- Takes the torque off a small servo motor: 20 mN m at most, 26,000 rpm.
- Datum: the shoulder on the motor's shaft, z toward the shaft's end.
- Past the shoulder the shaft is 1.21 mm thick and 1.9 mm long. Its first 1.3 mm has 12 steel ridges with crests at 1.26 mm.
- Driven wheel: aluminium, 51 teeth, module 0.3, 20°, shift −0.4; 9.0 mm away, z 0.5 to 1.5. The ratio is 51 to 9.
- The motor is lifted into mesh along its axis, shaft end first.
- Room: a chamber 4.3 mm across, with its roof at z 2.3.
- Greased, −10 to 60 °C.
- 50,000 a year.

The tooth force is only 0.020/0.00135 = 15 N, so strength does not call for steel. The fit on the shaft decides the material. Brass C360 lets the steel ridges bite in when the pinion is pressed on, and they carry the torque. The plain 1.2 mm bore grips the shaft by about 0.01 mm and keeps the teeth centred, which matters at this speed.

Nine teeth would be undercut without a profile shift. The wheel's −0.4 calls for +0.4 here. That also brings the root circle to 2.19 mm and leaves a 0.5 mm wall round the bore.

The pinion is 1.9 mm long, as long as the shaft's end. It covers the 1 mm wheel with 0.4 mm or more to spare on both sides and stays 0.4 mm under the roof. The tooth tips are chamfered by 0.3 mm at the free end, which enters the mesh first.

It is turned, sized in the bore and hobbed.

The model, in OpenSCAD:

```openscad
// Motor pinion.

$fn = 96;
eps = 0.01;

ROOT_FILLET = 0.25;
MODULE = 0.3;
TEETH = 9;
SHIFT = 0.4;
BACKLASH = 0.01;  // off each tooth
TOPPED = 0.02;    // off the outside diameter
ANGLE = 20;
LEAD_IN = 0.3;
MOTOR_PINION_L = 1.9;
MOTOR_END_D = 1.2;

tip_d = MODULE * (TEETH + 2 + 2 * SHIFT) - TOPPED;
root_d = MODULE * (TEETH - 2.5 + 2 * SHIFT);

bore = MOTOR_END_D / 2;
tip = tip_d / 2;
length = MOTOR_PINION_L;

// Half the angle that an involute tooth spans at radius r, in degrees.
function half_tooth(r) =
    let (
        pitch_r = MODULE * TEETH / 2,
        beta = acos(min(1, pitch_r * cos(ANGLE) / r)),
        thickness = MODULE * (PI / 2 + 2 * SHIFT * tan(ANGLE)) - BACKLASH
    )
    (thickness / (2 * pitch_r) + tan(ANGLE) - tan(beta)) * 180 / PI - ANGLE + beta;

function polar(r, angle) = r * [cos(angle), sin(angle)];

// Value at t of the smooth curve through v[i] .. v[j], one unit of t apart.
function smooth(v, t, i, j) =
    i == j ? v[i]
    : ((j - t) * smooth(v, t, i, j - 1) + (t - i) * smooth(v, t, i + 1, j)) / (j - i);

// Outline of an involute gear with rounded roots, and a tooth on +x.
module teeth(outside) {
    root = root_d / 2;
    high = outside / 2;
    pitch = 360 / TEETH;
    low = root + ROOT_FILLET * MODULE;

    halves = [for (k = [0:4]) half_tooth(low + (high - low) * k / 4)];
    steps = 16;
    flank = [for (k = [0:steps])
        [low + (high - low) * k / steps, smooth(halves, 4 * k / steps, 0, 4)]];
    foot = halves[0];

    // Root arc: through both feet and the root circle midway between them
    half_gap = low * sin(pitch / 2 - foot);
    depth = low * cos(pitch / 2 - foot) - root;
    root_r = (half_gap * half_gap + depth * depth) / (2 * depth);
    sweep = asin(half_gap / root_r);
    arc_steps = 16;

    polygon([for (i = [0:TEETH - 1])
        let (middle = i * pitch, gap = middle + pitch / 2)
        each concat(
            [for (p = flank) polar(p[0], middle - p[1])],
            [for (k = [steps:-1:0]) polar(flank[k][0], middle + flank[k][1])],
            [for (k = [1:arc_steps - 1])
                polar(root + root_r, gap)
                - polar(root_r, gap + sweep * (1 - 2 * k / arc_steps))]
        )
    ]);
}

module pinion() {
    intersection() {
        rotate_extrude()
            polygon([
                [bore, 0],
                [tip, 0],
                [tip, length - LEAD_IN],
                [tip - LEAD_IN, length],
                [bore, length]
            ]);
        translate([0, 0, -eps])
            linear_extrude(length + 2 * eps)
                teeth(2 * tip + 0.02);
    }
}

pinion();
```
